A magnetic bar holds a stack of magnets and steel pole discs, 23 mm in diameter and 236.5 mm long, and this part encloses it. The discs' rims must lie no more than 1.2 mm below the bar's surface, and nothing may short the field between them. A plug closes each end. Measured from the shoulder that meets this part, the plug has a spigot 23.63 mm in diameter and 11.5 mm long going inward, and a rim 25 mm in diameter and 3 mm thick going outward. The shoulder's corner has a 0.1 mm radius. The plugs are pressed in, then welded to IP67. Over both rims the bar measures 266.5 mm and is held at its ends. It bears 88 N of spread product and a 200 N hand pull at mid-length. Wet or abrasive product runs over it, and it is wiped clean. 600 are needed a year.

The wall has to be thin, non-magnetic and rustproof, which points to 304 stainless tube. Cold-drawn 25.4 x 1 stock has a 23.4 mm bore, so the stack slides in with 0.2 mm a side. Ground to 25 mm to run flush with the plugs' rims, the wall is 0.8 mm and the discs lie 1.0 mm below the surface. Polishing makes it easy to wipe.

Length is 266.5 − 2 × 3 = 260.5 mm. Each end is faced square and bored 23.6 mm for 12 mm, so the spigot presses in with 0.03 mm interference and stops 0.5 mm short of the seat's end. A short ramp leads the stack from seat to bore. The inner edge is broken by only 0.1 mm: enough to clear the plug's corner, while the wall still butts on the rim for welding.

Bending at mid-length is 16,300 Nmm over 357 mm³, or 46 MPa, against a yield of 205.

The model, in FreeCAD:

```python
"""Long tube."""

import FreeCAD as App
import Part
from FreeCAD import Vector

MAGNET_L = 17
DISC_T = 2.5  # ground on both faces, so that the strip's scatter doesn't add up
POLE_PITCH = MAGNET_L + DISC_T
LONG_MAGNETS = 12  # even, so both ends have the same pole and a rod works either way round
SHIM_T = 0.76  # under the closing plug, picked from gauges 0.3 to 1.21 to suit the loaded stack
END_PLAY = 0.2  # set by the shim; the discs' plating takes about half
ROD_D = 25
TUBE_BORE = 23.4  # cold-drawn 25.4 x 1 tube, ordered by its bore within 0.15 and plug gauged
SEAT_D = 23.6  # H7, bored in each end for the plug
SEAT_L = 12
SEAT_RAMP = 0.5  # leads the stack from the seat into the bore
SEAT_EDGE = 0.1  # deburred only, so that the wall butts on the plug's rim
PLUG_L = 14.5  # with its rim; leaves 2 of metal behind the blind screw hole drilled in the plug's outer face
RIM_T = 3  # the plug's rim; keeps the weld seam clear of the chamfer round the plug's outer face


def stack_length(magnets):
    return magnets * POLE_PITCH + DISC_T


def rod_length(magnets):
    return round(stack_length(magnets) + SHIM_T + END_PLAY + 2 * PLUG_L, 1)


def tube_length(magnets):
    return rod_length(magnets) - 2 * RIM_T


magnets = LONG_MAGNETS

end = tube_length(magnets) / 2
profile = Part.makePolygon([
    Vector(TUBE_BORE / 2, 0, 0),
    Vector(ROD_D / 2, 0, 0),
    Vector(ROD_D / 2, 0, end),
    Vector(SEAT_D / 2 + SEAT_EDGE, 0, end),
    Vector(SEAT_D / 2, 0, end - SEAT_EDGE),
    Vector(SEAT_D / 2, 0, end - SEAT_L),
    Vector(TUBE_BORE / 2, 0, end - SEAT_L - SEAT_RAMP),
    Vector(TUBE_BORE / 2, 0, 0),
])
half = Part.Face(profile).revolve(Vector(0, 0, 0), Vector(0, 0, 1), 360)
tube = half.fuse(half.mirror(Vector(0, 0, 0), Vector(0, 0, 1)))

result = tube
Part.show(result)
```
